The engine's air cleaner sits above and behind the flywheel housing, and needs a shelf that rocks with the engine.

Zero is the housing's rear face, the top of its mounting pad, and the crankshaft's centreline.
- The pad runs from 12 to 126 mm forward, and from 215 mm left to 140 mm right. It has three M12 threads 72 mm forward: 175 and 45 mm left, and 85 mm right.
- The cleaner weighs 11 kg, centred 123 mm aft. Its two feet are 254 mm up, each 170 mm long fore and aft and 64 mm wide. They have M10 threads 58 and 188 mm aft, 265 mm left and 75 mm right.
- Two triangular gussets, 5 mm thick, will prop the shelf from behind. They start 210 mm left and 130 mm right, and reach down to 15 mm above the pad.

It lives with engine vibration and warm air. Make 150 a year.

The pad is in front of the housing's rear face and the cleaner is behind it, so the shelf is a Z: a foot forward, an upright, and a top that runs aft. It is folded from 5 mm S235, and painted once its gussets are welded on.

With the foot pointing away from the top, its three bolts are open from above. The cleaner's four bolts go up through 11 mm holes from below, 50 mm or more from the gussets.

The cleaner pulls with 11 x 9.81 = 108 N, 135 mm behind the pad's edge. The shelf and its gussets add 10.3 x 9.81 = 101 N, centred 72 mm behind it. On a strip 366 mm wide and 5 mm thick that is (108 x 135 + 101 x 72) / 1,525 mm3 = 14 MPa, which leaves plenty for vibration.

The top is 460 mm wide to carry both feet fully. It only widens 30 mm aft of the upright, so the fold itself is 366 mm long. A tapering wing on the upright runs out to 380 mm left.

The model, in OpenSCAD:

```openscad
// Cleaner shelf.

$fn = 96;

CLEAR = [[4, 4.5], [5, 5.5], [6, 6.6], [8, 9], [10, 11], [12, 13.5], [16, 17.5]];
SAE_X = 2262;
CRANK_Z = 610;
HOUSING_TOP = 400;
CLEANER_X = 2385;
CLEANER_FEET = [-265, 75];
SHELF_X = 2140;
SHELF_END = 2490;
SHELF_Z = 1264;
SHELF_YS = [-300, 160];
SHELF_GUSSET_YS = [-215, 130];
SHELF_WING_Y = -380;
SHELF_T = 5;

high = SHELF_Z - SHELF_T - CRANK_Z - HOUSING_TOP;
eps = 0.01;

function spaced(pitch, count, middle = 0) =
    [for (k = [0 : count - 1]) middle + pitch * (k - (count - 1) / 2)];

function bend_radius(t) = t < 6 ? t : t < 12 ? 1.5 * t : 2 * t;

function arc(centre, r, from, to, steps = $fn / 4) =
    [for (k = [0 : steps]) let (a = from + (to - from) * k / steps)
        centre + r * [cos(a), sin(a)]];

// The places of the fasteners, from the shelf's own origin
SHELF_BOLTS = [for (y = spaced(130, 3, -45)) [SHELF_X + 50 - SAE_X, y, 0]];
CLEANER_BOLTS = [for (x = spaced(130, 2, CLEANER_X), y = CLEANER_FEET) [x - SAE_X, y, high]];

// The section of the folded sheet, in (x, z): foot, upright and top flange
module folded() {
    r = bend_radius(SHELF_T);
    foot_bend = [-SHELF_T - r, SHELF_T + r];
    top_bend = [r, high - r];
    polygon(concat(
        [[SHELF_X - SAE_X, 0]],
        arc(foot_bend, r + SHELF_T, -90, 0),
        arc(top_bend, r, 180, 90),
        [[40, high], [40, high + SHELF_T]],
        arc(top_bend, r + SHELF_T, 90, 180),
        arc(foot_bend, r, 0, -90),
        [[SHELF_X - SAE_X, SHELF_T]]
    ));
}

module bracket() {
    start = SHELF_GUSSET_YS[0] - 8;
    end = SHELF_GUSSET_YS[1] + SHELF_T + 8;
    translate([0, end, 0])
        rotate([90, 0, 0])
            linear_extrude(end - start)
                folded();
}

module plate(r = 5) {
    translate([30, SHELF_YS[0], high])
        linear_extrude(SHELF_T)
            offset(r = r) offset(delta = -r)
                square([SHELF_END - SAE_X - 30, SHELF_YS[1] - SHELF_YS[0]]);
}

module wing() {
    translate([-SHELF_T, 0, 0])
        rotate([90, 0, 90])
            linear_extrude(SHELF_T)
                polygon([
                    [SHELF_GUSSET_YS[0], 15],
                    [SHELF_GUSSET_YS[0], high - 12],
                    [SHELF_WING_Y, high - 12],
                    [SHELF_WING_Y, high - 20]
                ]);
}

// Drills through the sheet that lies on the places.
module holes(places, d) {
    for (place = places)
        translate(place - [0, 0, eps])
            cylinder(d = d, h = SHELF_T + 2 * eps);
}

difference() {
    union() {
        bracket();
        plate();
        wing();
    }
    holes(SHELF_BOLTS, lookup(12, CLEAR));
    holes(CLEANER_BOLTS, lookup(10, CLEAR));
}
```
